- Purpose: surround the bolted joint inside a 24 kV T connector at line voltage, so that the air round the joint carries no field.
- Datum: crossing of the arms' axis and the leg's axis.
- In each arm a hard cone enters, 46 mm across at 30 mm from the datum and 56 mm at 120 mm. It must be gripped.
- Up the leg comes a copper lug, 52 mm in diameter. It stops on this part's roof, 27.5 mm above the datum, or up to 3 mm lower. It must always touch this part.
- Below it, a rubber sleeve fills the leg up to 95 mm under the datum. It is 67.5 mm across at 115 mm under, and 66.9 mm at its end.
- Outside lies an earthed skin: arms 87 mm and leg 105 mm inside, roof 44 mm above the datum. This part enters through that leg. Injected insulation, at least 10 mm thick, fills the gap.
- 12,000 needed yearly.

It has to conduct, cure to rubber insulation and bend on its way in, which points to conductive EPDM, injection moulded over three mandrels.

- **Chamber:** 62 mm bore, 5 mm clear of the lug on each side.
- **Contact:** two half-round ribs of 6.5 mm radius stand on the chamber's wall and reach to 24.5 mm from the axis. They press 1.5 mm into the lug's sides, also when it sits 3 mm low. Their lower ends taper so that the lug slides in.
- **Overlap:** the arms cover 18 mm of each cone with a seat 1.8 mm undersize. The leg covers 20 mm of the sleeve, so no air gap lies at an open end.
- **Outside:** arms 56 mm, leg 75 mm, roof 4 mm thick. This leaves 15.5, 15 and 12.5 mm for insulation.
- **Rims:** rounded at 2.5 mm, because a sharp live edge would concentrate the field.
- **Entry:** 96 mm over the arms but 109 mm across the corners of their ends, squeezed to pass the 105 mm leg.

The part in CadQuery (millimetres):

```python
"""Inner screen; x runs along the arms, z up the leg, and the brief's datum is at z = AXIS_Z."""

import cadquery as cq

CONE_TIP_D, CONE_FOOT_D, CONE_L = 46, 56, 90
SHOULDER_D = 70
SHOULDER_L = 11
GRIP = 1.8  # interference across each hard cone, in EPDM of 70 Shore A
AXIS_Z = 245
ARM_D = 92
TIP_X = 30
FOOT_X = TIP_X + CONE_L
ARM_X = FOOT_X + SHOULDER_L
TOP_Z = AXIS_Z + ARM_D / 2 + 0.5
EDGE_R = 1
CHAMFER = 1
MOUTH_D = SHOULDER_D - 1
MOUTH_R = 2.5
BORE_D = 68
CHAMBER_D, CHAMBER_Z, ROOF_Z, ROOF_R, ROOF_T = 62, 195, AXIS_Z + 27.5, 6, 4
CAGE_LEG_D, CAGE_ARM_D, CAGE_Z, CAGE_X, CAGE_RIM, CAGE_R = 75, 56, 130, TIP_X + 18, 6, 2.5
RIB_R, RIB_Z = 6.5, AXIS_Z + 8  # two ribs press on the lug and keep the cage at its voltage
ARMS = [cq.Location((0, 0, AXIS_Z), (0, side * 90, 0)) for side in (1, -1)]
Z_AXIS = (0, 0, 0), (0, 1, 0)  # in the coordinates of a half section


def half_section(*corners):
    """A sketch to revolve about z, through (radius, z) corners; a third number rounds that corner."""
    points = [corner[:2] for corner in corners]
    outline = cq.Sketch().polygon([*points, points[0]])
    for r, z, radius in (corner for corner in corners if len(corner) == 3):
        outline = outline.reset().vertices(cq.selectors.NearestToPointSelector((r, z, 0))).fillet(radius)
    return cq.Workplane("XZ").placeSketch(outline.reset())


def arm_mandrels():
    """The room in each arm: the seat and mouth for an EN 50181 type C cone."""
    tip, foot = (CONE_TIP_D - GRIP) / 2, (CONE_FOOT_D - GRIP) / 2
    room = half_section(
        (0, 0), (tip, 0), (tip, TIP_X), (foot, FOOT_X, MOUTH_R), (MOUTH_D / 2, FOOT_X, EDGE_R),
        (MOUTH_D / 2, ARM_X - CHAMFER), (MOUTH_D / 2 + 2 * CHAMFER, ARM_X + CHAMFER), (0, ARM_X + CHAMFER),
    ).revolve(360, *Z_AXIS)
    return [room.val().moved(arm) for arm in ARMS]


def leg_mandrel():
    """The room in the leg: the rubber sleeve's bore and the lug's chamber."""
    return half_section(
        (0, 0), (BORE_D / 2, 0), (CHAMBER_D / 2, CHAMBER_Z), (CHAMBER_D / 2, ROOF_Z, ROOF_R), (0, ROOF_Z),
    ).revolve(360, *Z_AXIS)


def cage():
    """The outside of the inner screen, with a round rim at each of its three ends."""
    leg, arm, rim = CAGE_LEG_D / 2, CAGE_ARM_D / 2, CAGE_R
    arm_body = half_section(
        (0, 0), (arm, 0), (arm, CAGE_X, rim), (arm - CAGE_RIM, CAGE_X, rim),
        (arm - CAGE_RIM, CAGE_X - CAGE_RIM), (0, CAGE_X - CAGE_RIM),
    ).revolve(360, *Z_AXIS)
    leg_body = half_section(
        (0, CAGE_Z + CAGE_RIM), (leg - CAGE_RIM, CAGE_Z + CAGE_RIM), (leg - CAGE_RIM, CAGE_Z, rim),
        (leg, CAGE_Z, rim), (leg, ROOF_Z + ROOF_T, ROOF_R + ROOF_T), (0, ROOF_Z + ROOF_T),
    ).revolve(360, *Z_AXIS).rotate((0, 0, 0), (0, 0, 1), 90)
    right, left = [arm_body.val().moved(place) for place in ARMS]
    body = cq.Workplane(obj=right).union(left).union(leg_body)
    return body.edges("%BSPLINE").fillet(rim)


rib = half_section(
    (0, RIB_Z - 2 * RIB_R), (EDGE_R, RIB_Z - 2 * RIB_R), (RIB_R, RIB_Z), (RIB_R, TOP_Z), (0, TOP_Z),
).revolve(360, *Z_AXIS)
chamber = leg_mandrel()
for y in (-CHAMBER_D / 2, CHAMBER_D / 2):
    chamber = chamber.cut(rib.translate((0, y, 0)))

screen = cage().cut(chamber)
for mandrel in arm_mandrels():
    screen = screen.cut(mandrel)

result = screen
```
